- Carries 10 A at 230 V from a mating spring sleeve to a stranded 1.5 mm² wire.
- Datum: the stop in its plastic holder, which faces backward.
- In front of the stop: a 2.1 mm hole, 1 mm long, then an open well. The mating sleeve needs a 2 mm round pin ending 10.5 mm ahead of the stop. Its mouth is 1.7 mm before it spreads.
- Behind the stop: a bore with six soft ribs that leave 4.12 mm, over a length of 2 mm, then 4.3 mm clear. The pin is pushed in from here with its wire already attached.
- Liquid resin is poured over the back. None may reach the contact or get in among the strands from the front.
- Plugging pushes the pin backward; the set resin takes that.
- 90,000 a year, -20 to +70 °C.

Every surface is round on one axis, so I turn it from free-cutting brass and plate it with tin over nickel for a steady contact. The 2 mm shank has 3.14 mm², or 3.2 A/mm² at 10 A.

A collar 4.2 mm across and 2 mm long meets the stop. It crushes the holder's ribs slightly, so it stays put and dams the resin while that sets; afterwards the resin backs it. A gentle lead-in on its front edge helps it past the ribs.

The back end is a crimp barrel, 2.8 mm outside, with a 1.8 mm hole drilled 4.5 mm deep. The hole is blind, so there is no path through the pin. Free-cutting brass is hard as it comes off the bar and can split when crimped, which would leave a loose joint that heats up, so the barrel alone is annealed before plating. The front tapers over its last 0.6 mm to 1.3 mm, small enough to enter the sleeve's 1.7 mm mouth before it starts to spread it.

The model, in build123d:

```python
"""Contact pin, pointing along +Z from the back of its crimp barrel at z = 0; the holder's stop is at SHOULDER_Z."""

from math import radians, tan
from build123d import *

PLAY = 0.1
BORE_D = 4.3
CRIMP_D, CRIMP_L, CUP_D, CUP_L, COLLAR_D, COLLAR_L, LEAD_IN = 2.8, 4.5, 1.8, 4.5, BORE_D - PLAY, 2, 0.1
PIN_D, PIN_L, PIN_ROOT, PIN_TIP = 2, 9.5, 1, 0.6
SHOULDER_Z = CRIMP_L + COLLAR_L


def slope(angle):
    return tan(radians(angle))


def drilled(d, z, way):
    """The floor of a drilled hole at z, from its wall to its point."""
    return [(d / 2, z), (0, z + way * d / 2 / slope(70))]


CRIMP_END = [*drilled(CUP_D, CUP_L, 1)[::-1], (CUP_D / 2, 0), (CRIMP_D / 2, 0), (CRIMP_D / 2, CRIMP_L), (COLLAR_D / 2, CRIMP_L),
             (COLLAR_D / 2, SHOULDER_Z - 4 * LEAD_IN), (COLLAR_D / 2 - LEAD_IN, SHOULDER_Z)]

tip = SHOULDER_Z + PIN_ROOT + PIN_L
with BuildPart() as pin:
    with BuildSketch(Plane.XZ):
        Polygon(*CRIMP_END, (PIN_D / 2, SHOULDER_Z), (PIN_D / 2, tip - PIN_TIP), (PIN_D / 2 - PIN_TIP * slope(30), tip), (0, tip), align=None)
    revolve()

result = pin.part
```
